Enamelled wire must not touch the steel of a motor's slots. This part insulates one slot, and 36,000 are needed a year.

Geometry, from the motor's axis:
- Twelve slots at 30°, between teeth 14 mm wide with parallel sides.
- Flat slot floor 74 mm out; corners of 0.8 mm radius.
- The tooth tips overhang the slot; their undersides lie 54.5 mm out, measured along each tooth, and leave a mouth 3.5 mm wide.
- The slot's section is about 375 mm².
- The core is 150 mm long, with a 2 mm plastic plate on each end that has the same slots.

Duty:
- A needle lays the wire through the mouth. A wedge of folded film, a part of its own, is then slid in lengthwise between wire and mouth; it laps the liner's turned-in edges by 3.5 mm. Then everything is varnished.
- Pulses from a 540 V bus; winding at about 140 °C, class F.

The liner follows the slot on every side but the mouth, which stays open for the needle until the wedge shuts it; without the wedge, wire could touch the steel there. It turns in under both tooth tips, because the wire would otherwise rub on their steel edges.

It is cut flat from 0.3 mm film on a steel-rule die and creased hot over a form of the slot, so it goes in already shaped. Plain PET film wouldn't stand class F heat for long, so the film is a class F laminate of PET and aramid paper.

The length is 154 mm: through the core and both end plates, so no steel edge is bare where the wire turns. A play of 0.06 mm lets it slide in, and the varnish fills it. Film and play together take about 28 mm², 7% of the slot; thicker film would cost copper.

CAD program (build123d, mm):

```python
"""Slot liner."""

import math
from build123d import *

def slope(degrees):
    return math.tan(math.radians(degrees))


def turned_by(degrees, points):
    c, s = math.cos(math.radians(degrees)), math.sin(math.radians(degrees))
    return [(x * c - y * s, x * s + y * c, *rest) for x, y, *rest in points]


def mirrored(points):
    """The points, then their mirror images across x = 0 on the way back."""
    return [*points, *[(-x, *rest) for x, *rest in reversed(points) if x]]


SLOTS = 12
STACK_L = 150
TOOTH_W, TOOTH_TIP, SLOT_FLOOR, SLOT_MOUTH, SLOT_CORNER = 14, 54.5, 74, 3.5, 0.8
LINER_T, LINER_PLAY = 0.3, 0.06  # the varnish fills the play
INSULATOR_T = 2


def outline(points, plane=Plane.XY):
    """A face through (x, y) corners; a third number rounds that corner."""
    with BuildSketch(plane) as face:
        Polygon(*[p[:2] for p in points], align=None)
        for x, y, *radius in points:
            if radius:
                fillet(face.vertices().sort_by_distance((x, y, 0))[0], radius[0])
    return face.sketch


def prism(points, start, end, mode=Mode.ADD, plane=Plane.XY):
    extrude(outline(points, plane.offset(start)), amount=end - start, dir=plane.z_dir, mode=mode)


HALF_SLOT = 180 / SLOTS
TOOTH_LIP = TOOTH_TIP * slope(HALF_SLOT) - SLOT_MOUTH / 2 / math.cos(math.radians(HALF_SLOT)) - TOOTH_W / 2


def slot_side(inset):
    """Half of the slot that lies along +y: from under the tooth's tip to the slot's bottom, moved in by inset."""
    x, tip, radius = TOOTH_W / 2 + inset, TOOTH_TIP + inset, SLOT_CORNER - inset
    root = (SLOT_FLOOR - inset) / math.cos(math.radians(HALF_SLOT)) - x * slope(HALF_SLOT)
    side = turned_by(HALF_SLOT, [(TOOTH_W / 2 + TOOTH_LIP, tip), (x, tip, radius), (x, root, radius)])
    return [(-u, *rest) for u, *rest in side]


LINER_L = STACK_L + 2 * INSULATOR_T


def liner_line(inset):
    return mirrored(slot_side(LINER_PLAY + inset))


with BuildPart() as liner:
    prism([*liner_line(0), *reversed(liner_line(LINER_T))], 0, LINER_L)

result = liner.part
```
